Frame for a small indoor servo gripper, 20,000 a year. Datum: wrist face centre; x along the fingers' travel, y back, z up.

- Wrist: flat 21 mm horn, two M3 holes 14 mm apart along y, centre screw head 5.6 x 2.4 mm. Its screws go in from above, servo fitted.
- Servo: shaft forward at x 0, z 24.5. Case 40.8 x 20.1 mm, centred at x 10.2. Ears seat at y 6.5, 54.5 mm overall, ribbed, holes 4.4 mm at 48 to 49.5 x 10 mm.
- Two sliding fingers, whose hooks reach x ±52, close round a head from y -6 to 5.6: top z 52, falling 18° backward from y -4; front underside z 49.5, falling likewise. Hooks stand 6.6 mm apart, down to z 43.5.
- Linkage: sweeps forward of y -3.1 above z 5, and forward of y -10.8 above z 3.

Loads: 0.8 kg at z 79, any attitude; 1.5 N m servo stall.

One ABS injection moulding carries wrist, servo and fingers, so the tool sets their places. The tool parts on the plate's middle plane, but at y -4 over the rail's top and ends, where their draft turns; one slide forms the wrist face.

The plate is 3 mm thick with a 6 mm rim, which passes between the hooks with 0.3 mm a side. Ribs 2.2 mm thick and 8 mm high run from the flange, under the window and up past its left end, to stiffen the thin plate when the arm is level. The rail is 103 mm long, so a fully open finger's hooks overhang by only 0.5 mm.

The window, 41.2 x 20.5 mm, pilots the case. Seats 5 mm high bring the ears to y 6.5, with slots for their ribs. Pilots 48.8 mm apart suit all these ear pitches: a 3.5 mm screw has 0.45 mm to spare each way in a 4.4 mm hole.

The wrist screws' heads sink into slots 6 mm wide over a 1.5 mm floor, below the linkage. A notch 7 mm wide in the rib above makes way for the rear one's key, but the servo's case, down to z 14.45, leaves only 8.8 mm over the head's top as an M3 x 4 button head starts, and the key must enter there. The short arm of a standard 2 mm key, 16 mm, is too long: cut it to 8 mm.

CAD program (build123d, mm):

```python
"""Base."""

import math
from build123d import *

DRAFT = 0.5  # degrees, on the rail, seats, ribs and pilots
LEAN = math.tan(math.radians(DRAFT))
AXIS_Z = 24.5  # the servo shaft's axis
PLATE_T = 3
PLATE_R = 51.3
PLATE_CENTRE_Z = 47
PLATE_TOP = 49  # inside the rail
PLATE_BLEND = 35  # radius from the arc into the flat at the flange
PLATE_FOOT_Z = 0.3  # the flange face stands proud of the rim
RIM_W = 2.5
RIM_T = 6
RIM_DRAFT = 2
RIM_EDGE = 0.6
ROOT_R = 0.6  # where rim, rail and flange meet the plate
RAIL_L = 103
RAIL_FRONT = 6  # level of the front of its T-shaped head
RAIL_BACK = 5.6
RAIL_T = 2.5  # at its front face
RAIL_TOP = 52
RAIL_CANT = 18  # degrees: the top and the front lip's underside stand square to the line to the link's pin, so the slider cocks against one pair of faces
RAIL_CREST = 4  # level at which the top begins to fall
RAIL_EDGE = 0.7
RAIL_BACK_EDGE = 0.6
RAIL_END_R = 0.4
WINDOW_L = 41.2  # takes a standard-size RC servo, case to 40.8 x 20.1, and pilots it within 0.2
WINDOW_H = 20.5
WINDOW_X = 10.2
WINDOW_R = 0.8
WINDOW_LEAD_IN = 0.5  # on the back
EAR_PITCH = (48.8, 10)  # takes standard-size RC servos, with ear holes of 4.4 from 48 to 49.5 apart
EAR_HOLE = 4
EAR_PILOT = 2.8  # behind the plate's middle, for a 3.5 tapping screw
RIB_SLOT_L = 56.4  # over both slots for the ears' ribs
RIB_SLOT_W = 2.4
SEAT_W = 17  # the two seats for the servo's ears, on the back
SEAT_END = 2  # wall beyond the slots
SEAT_H = 5  # brings the ears to y 6.5
RIB_T = 2.2  # ribs on the back, from the flange round the window
RIB_H = 8
RIB_FOOT_X = 6  # on the flange, either side of the wrist screw
RIB_SILL_Z = 12.5  # the one under the window
KEY_NOTCH = (7, 5)  # width, depth: in that rib, over the rear wrist screw, for its key
RIB_TOP_Z = 43  # the left one runs out under the slider
RIB_RUN_OUT = 12
LEAD_HOLE = 12
LEAD_HOLE_X = -31.2
SPARE_HOLE = 3
SPARE_X = (-40, 0, 20, 40)
SPARE_Z = 42
FLANGE_D = 21  # seats on the flat face of a 21 mm round servo horn, with two M3 screws into its tapped holes, 14 apart
FLANGE_T = 4.3
FLANGE_DRAFT = 2
FLANGE_HOLE = 3.2  # ISO 273 fine, M3
FLANGE_PITCH = 14
FLANGE_THROAT = 2.4  # the front hole is open to the rim
FLANGE_RECESS = 5.8  # round, to take the M3 pan head of the wrist horn's own screw
FLANGE_RECESS_DEPTH = 2.6
HEAD_SLOT_Z = 1.5  # floor of the slots that sink the wrist screws' heads below the linkage; both open through the flange's side
HEAD_SLOT_W = 6  # takes an M3 button head, ISO 7380
JAW_TOP = 98
CORE_R = 1  # corners of the seats
LEAD_IN = 0.3  # at the mouths of the ear screws' pilots
RAIL_Z = RAIL_TOP - RAIL_T
RAIL_FALL = math.tan(math.radians(RAIL_CANT))
RAIL_FOOT = RAIL_Z - RAIL_FRONT * RAIL_FALL
ON_BASE = (Align.CENTER, Align.CENTER, Align.MIN)


def plate_outline(inset=0):
    """The half-round plate, flattened at the flange; it ends inside the rail."""
    with BuildSketch() as outline:
        with Locations((0, PLATE_CENTRE_Z)):
            Circle(PLATE_R - inset)
        with Locations((0, PLATE_FOOT_Z + inset)):
            Rectangle(2 * RAIL_L, PLATE_TOP - PLATE_FOOT_Z - inset, align=(Align.CENTER, Align.MIN), mode=Mode.INTERSECT)
        fillet(outline.vertices().group_by(Axis.Y)[0], PLATE_BLEND - inset)
    return outline.sketch


def servo_window():
    """The window for the servo's case, with the slots for its ears' ribs."""
    with BuildSketch() as window:
        with Locations((WINDOW_X, AXIS_Z)):
            RectangleRounded(WINDOW_L, WINDOW_H, WINDOW_R)
            RectangleRounded(RIB_SLOT_L, RIB_SLOT_W, RIB_SLOT_W / 4)
    return window.sketch


def plate_openings():
    """The window and the plain holes through the plate."""
    with BuildSketch() as openings:
        add(servo_window())
        with Locations((LEAD_HOLE_X, AXIS_Z)):
            Circle(LEAD_HOLE / 2)
        with Locations(*[(x, SPARE_Z) for x in SPARE_X]):
            Circle(SPARE_HOLE / 2)
    return openings.sketch


def rail_section(play=0):
    """The head of the T, seen along the rail; play, none here, would widen it to the room inside a finger's hooks."""
    rear_top = RAIL_TOP - (RAIL_BACK + RAIL_CREST) * RAIL_FALL
    with BuildSketch() as section:
        Polygon((-RAIL_FRONT, RAIL_Z), (0, RAIL_FOOT), (RAIL_BACK, RAIL_FOOT + RAIL_BACK * LEAN), (RAIL_BACK, rear_top),
                (-RAIL_CREST, RAIL_TOP), (-RAIL_FRONT, RAIL_TOP - (RAIL_FRONT - RAIL_CREST) * LEAN), align=None)
        fillet(section.vertices().group_by(Axis.X)[0], RAIL_EDGE)
        fillet(section.vertices().group_by(Axis.X)[-1], RAIL_BACK_EDGE)
        if play:
            offset(amount=play, kind=Kind.INTERSECTION)
    return section.sketch


def rail_blank():
    """Its ends are rounded to lead the sliders on, and drafted each way from the crest."""
    end, reach = RAIL_L / 2, 2 * RAIL_FRONT
    with BuildPart(mode=Mode.PRIVATE) as rail:
        extrude(Plane.YZ * rail_section(), end, both=True)
        fillet([e for face in rail.faces().filter_by(Plane.YZ) for e in face.edges()], RAIL_END_R)
        with BuildSketch():
            side = [(end - reach * LEAN, -RAIL_CREST - reach), (end, -RAIL_CREST), (end - reach * LEAN, reach - RAIL_CREST)]
            Polygon(*side, *[(-x, y) for x, y in reversed(side)], align=None)
        extrude(amount=JAW_TOP, mode=Mode.INTERSECT)
    return rail.part


def back_ribs():
    """Ribs on the plate's back: up from the flange, under the window, and past the seats toward the rail."""
    left = WINDOW_X - (RIB_SLOT_L + RIB_T) / 2 - SEAT_END / 4
    sill_end, foot_z = WINDOW_X + EAR_PITCH[0] / 2, FLANGE_T / 2
    runs = [((left, RIB_SILL_Z), (left, RIB_TOP_Z)), ((left, RIB_SILL_Z), (sill_end, RIB_SILL_Z)),
            ((-RIB_FOOT_X, foot_z), (left, RIB_SILL_Z)), ((RIB_FOOT_X, foot_z), (sill_end, RIB_SILL_Z)),
            *[((x, foot_z), (x, RIB_SILL_Z)) for x in (-RIB_FOOT_X, RIB_FOOT_X)]]
    with BuildPart(mode=Mode.PRIVATE) as ribs:
        for start, end in runs:
            with BuildSketch(Plane.XZ.offset(-PLATE_T / 2)):
                SlotCenterPoint((Vector(start) + Vector(end)) / 2, end, RIB_T)
            extrude(amount=-RIB_H, taper=DRAFT)
        split(bisect_by=Plane((0, PLATE_T / 2 + RIB_H, RIB_TOP_Z - RIB_RUN_OUT), z_dir=(0, -RIB_RUN_OUT, 1 - RIB_H)))

        # Way for the rear wrist screw's key
        width, depth = KEY_NOTCH
        with BuildSketch(Plane.XY.offset(RIB_SILL_Z)):
            with Locations((0, PLATE_T / 2 + RIB_H)):
                SlotOverall(2 * depth, width, rotation=90)
        extrude(amount=RIB_T, both=True, mode=Mode.SUBTRACT)
    return ribs.part


def window_lead_in(depth, length, height):
    """Chamfers a mouth of the window that lies so far behind the plate's middle."""
    with BuildPart(mode=Mode.PRIVATE) as mouth:
        with BuildSketch(Plane.XZ.offset(WINDOW_LEAD_IN - depth)):
            with Locations((WINDOW_X, AXIS_Z)):
                Rectangle(length, height)
        extrude(amount=-WINDOW_LEAD_IN, taper=-45)
    return mouth.part


def ear_pilot():
    """Pilot for an ear screw, from the plate's middle down to the seat's face."""
    pilot, depth = EAR_PILOT / 2, PLATE_T / 2 + SEAT_H
    mouth = pilot + depth * LEAN
    with BuildPart(mode=Mode.PRIVATE) as hole:
        with BuildSketch(Plane.XZ):
            Polygon((0, 0), (0, -depth), (mouth + LEAD_IN, -depth), (mouth, LEAD_IN - depth), (pilot, 0), align=None)
        revolve(axis=Axis.Z)
    return hole.part


def flange_blank():
    """The wrist flange; its upper face falls away from the plate for draft."""
    edge = FLANGE_T - FLANGE_D * math.tan(math.radians(FLANGE_DRAFT))
    with BuildPart(mode=Mode.PRIVATE) as flange:
        Cylinder(FLANGE_D / 2, 2 * FLANGE_T, align=ON_BASE)
        with BuildSketch(Plane.YZ):
            Polygon((-FLANGE_D, 0), (FLANGE_D, 0), (FLANGE_D, edge), (0, FLANGE_T), (-FLANGE_D, edge), align=None)
        extrude(amount=FLANGE_D, both=True, mode=Mode.INTERSECT)
    return flange.part


def level(forward):
    """On the servo shaft's axis, facing the front."""
    return Plane.XZ.location * Pos(0, AXIS_Z, forward)


EAR_SPOTS = [Pos(WINDOW_X + i * EAR_PITCH[0] / 2, j * EAR_PITCH[1] / 2) for i in (-1, 1) for j in (-1, 1)]

with BuildPart() as base:
    # Plate with a raised rim; the rim behind is like the one in front
    extrude(Plane.XZ * plate_outline(), RIM_T / 2, taper=RIM_DRAFT)
    fillet(base.edges().group_by(Axis.Y)[0].filter_by(lambda e: e.center().Z < RAIL_FOOT), RIM_EDGE)
    extrude(Plane.XZ.offset(PLATE_T / 2) * plate_outline(RIM_W), RIM_T / 2, mode=Mode.SUBTRACT)
    mirror(about=Plane.XZ)

    # Rail and wrist flange
    add(rail_blank())
    fillet([e for face in base.faces().filter_by(Plane.XZ).sort_by(SortBy.AREA)[-2:] for e in face.edges()], ROOT_R)
    add(flange_blank())
    fillet(base.edges().filter_by(Axis.X).sort_by_distance((0, -PLATE_T / 2, FLANGE_T))[0], ROOT_R)

    # Seats for the servo's ears, ribs, and the openings
    with BuildSketch(Plane.XZ.offset(-PLATE_T / 2)):
        with Locations((WINDOW_X, AXIS_Z)):
            RectangleRounded(RIB_SLOT_L + 2 * SEAT_END, SEAT_W, CORE_R)
        add(servo_window(), mode=Mode.SUBTRACT)
    extrude(amount=-SEAT_H, taper=DRAFT)
    add(back_ribs())
    extrude(Plane.XZ * plate_openings(), PLATE_T / 2, both=True, mode=Mode.SUBTRACT)
    add(window_lead_in(PLATE_T / 2, WINDOW_L - 4 * WINDOW_R, WINDOW_H - 0.1), mode=Mode.SUBTRACT)
    add(window_lead_in(PLATE_T / 2 + SEAT_H, WINDOW_L, WINDOW_H - 1), mode=Mode.SUBTRACT)
    with Locations(*[level(0) * spot for spot in EAR_SPOTS]):
        Cylinder(EAR_HOLE / 2, PLATE_T, align=ON_BASE, mode=Mode.SUBTRACT)
        add(ear_pilot(), mode=Mode.SUBTRACT)

    # The wrist's holes, and the slots for its screws' heads
    with Locations((0, -FLANGE_PITCH / 2), (0, FLANGE_PITCH / 2)):
        Cylinder(FLANGE_HOLE / 2, FLANGE_T, align=ON_BASE, mode=Mode.SUBTRACT)
    Cylinder(FLANGE_RECESS / 2, FLANGE_RECESS_DEPTH, align=ON_BASE, mode=Mode.SUBTRACT)
    with Locations((0, -FLANGE_D / 2)):
        Box(FLANGE_THROAT, FLANGE_D - FLANGE_PITCH, HEAD_SLOT_Z, align=ON_BASE, mode=Mode.SUBTRACT)
    with BuildSketch(Plane.XY.offset(HEAD_SLOT_Z)):
        with PolarLocations(FLANGE_PITCH, 2, start_angle=90):
            SlotCenterToCenter(FLANGE_PITCH, HEAD_SLOT_W)
    extrude(amount=FLANGE_T - HEAD_SLOT_Z, mode=Mode.SUBTRACT)

result = base.part
```
